- Removable cover over one end of a sweeper's battery bay. The same part must fit left and right, turned half round.
- Datum: bay centre plane, vehicle centreline and ground.
- Frame arms: end faces 220 mm either side of the bay centre, with M6 threads 315 and 390 mm from the centreline, 190 mm up.
- Inside: the battery tray reaches 425 mm from the centreline.
- Above: the body skin slopes from 345 mm out at 455 mm height to 398 mm out at 545 mm. Cover the gap up to there.
- Further in: the deck's underside is 445 mm up and reaches 325 mm from the centreline.
- Key lock with M16 barrel: 106 mm off the bay centre, to the left as seen from outside on both sides of the vehicle, 359 mm up. Light strip's lead: on the bay centre, 296 mm up.
- Stay within 480 mm of the centreline and above 140 mm.
- Spray and stones from the wheels; removed for battery service.
- 100 a year.

The cover is one sheet of 1.5 mm mild steel, laser-cut, bent and powder coated. At 100 a year that needs no tool of its own.

Its face stands 450 mm from the centreline, which leaves 23.5 mm inside to the battery tray. The end walls are 442 mm apart inside, and the frame arms measure 440 mm across. Walls 440 mm apart would leave no play: powder coat on the four faces takes about 0.3 mm, and welded arms can stand 1 mm too wide. The 2 mm take up both and leave 0.7 mm; the screws draw the walls in onto the arms. Four 7 mm holes take the M6 screws.

Above 433 mm the face leans in by 15° and the end walls by 24°. The top edge ends at 545 mm, about 20 mm outside the body skin, and so hides the gap without touching it. Further in, the end walls stop at 443 mm, 2 mm below the deck. A flange along the lower edge stiffens the face.

The lock hole is off centre and the strip's hole is central, so half a turn makes the other side's cover. Small reliefs at the corners keep the bends from tearing.

The model, in OpenSCAD:

```openscad
// Side box. z runs inward from its face, y up from its lower edge.

$fn = 96;
eps = 0.01;

WHEELBASE = 1230;
MIDDLE = WHEELBASE / 2;
LOWER_Z = 190;
LEAN = 15;  // of the face above its bend
BOX_T = 1.5;
// inside, 1 mm of play at each frame arm for coat and welding error
SIDE_BOX_X = 450;
SIDE_BOX_HALF = 222.5;
SIDE_BOX_Z = [150, 433, 545];
SIDE_BOX_DEPTH = 160;
SIDE_BOX_SLOPE = 24;
SIDE_STRIP = [330, 296];
SIDE_LOCK = [509, 359];
OUTRIGGER_SCREWS = [315, 390];

t = BOX_T;
r = 3;
half = SIDE_BOX_HALF - t - r;
low = t + r;
knee = SIDE_BOX_Z[1] - SIDE_BOX_Z[0];
depth = SIDE_BOX_DEPTH - t - r;
rise = SIDE_BOX_Z[2] - SIDE_BOX_Z[1];
top = rise / cos(LEAN);
edge = (knee - 4 - low) / 2;
slant = rise / cos(SIDE_BOX_SLOPE);

// Corners mirrored about u = 0.
function both_sides(corners) = concat(
    corners,
    [for (k = [len(corners) - 1 : -1 : 0]) [-corners[k].x, corners[k].y]]
);

// Point of a bend's section at a radius and angle, moved along the tangent.
function bend_point(radius, angle, shift = 0) = [
    radius * sin(angle) + shift * cos(angle),
    t + r - radius * cos(angle) + shift * sin(angle)
];

// Section of a bend, with a short overlap into the wall at each end.
module bend_section(angle) {
    steps = ceil(angle * $fn / 360);
    polygon(concat(
        [bend_point(r + t, 0, -eps)],
        [for (k = [0 : steps]) bend_point(r + t, angle * k / steps)],
        [bend_point(r + t, angle, eps), bend_point(r, angle, eps)],
        [for (k = [steps : -1 : 0]) bend_point(r, angle * k / steps)],
        [bend_point(r, 0, -eps)]
    ));
}

// Adds a bend that folds up along an edge of a wall, to the left of start-end.
// Children lie on the next wall: u along the edge from its middle, v away from the bend.
module fold(start, end, angle) {
    run = end - start;
    translate((start + end) / 2) rotate(atan2(run.y, run.x)) {
        rotate([90, 0, 90])
            linear_extrude(norm(run), center = true)
                bend_section(angle);
        translate([0, 0, t + r]) rotate([angle, 0, 0]) translate([0, 0, -t - r])
            children();
    }
}

// A flap with sharp corners at its bend and rounded ones at its free edge.
module flap(corners, radius = 4) {
    width = 2 * corners[0].x;
    linear_extrude(t) hull() {
        offset(r = radius) offset(delta = -radius) polygon(both_sides(corners));
        translate([-width / 2, 0]) square([width, 8]);
    }
}

module face() {
    linear_extrude(t) difference() {
        polygon(both_sides([
            [half - 1, low], [half - 1, low + 1], [half, low + 1],
            [half, knee - 3], [half - 2, knee - 3], [half - 2, knee]
        ]));
        translate([MIDDLE - SIDE_LOCK[0], SIDE_LOCK[1] - SIDE_BOX_Z[0]]) circle(d = 16.4);
        translate([0, SIDE_STRIP[1] - SIDE_BOX_Z[0]]) circle(d = 8);
    }
}

module side_wall() {
    linear_extrude(t) difference() {
        translate([-edge, 0]) square([2 * edge, depth]);
        for (x = OUTRIGGER_SCREWS)
            translate([SIDE_BOX_Z[0] + low + 1 + edge - LOWER_Z, SIDE_BOX_X - x - t - r])
                circle(d = 7);
    }
}

module shoulder() {
    translate([(4 - depth) / 2, 0])
        linear_extrude(t)
            polygon([
                [0, 0], [depth - 4, 0], [depth - 4, 12], [100, 12],
                [32, slant], [25, slant], [0, 22]
            ]);
}

union() {
    face();

    fold([half - 1, low], [1 - half, low], 90)
        flap([[half - 1, 0], [half - 1, 60]]);

    fold([2 - half, knee], [half - 2, knee], LEAN)
        flap([[half - 2, 0], [half - 2, 8], [half + 1 - rise * tan(SIDE_BOX_SLOPE), top]]);

    for (side = [0, 1]) mirror([side, 0, 0])
        fold([half, knee - 3], [half, low + 1], 90) {
            side_wall();
            fold([-edge, 4], [-edge, depth], SIDE_BOX_SLOPE)
                shoulder();
        }
}
```
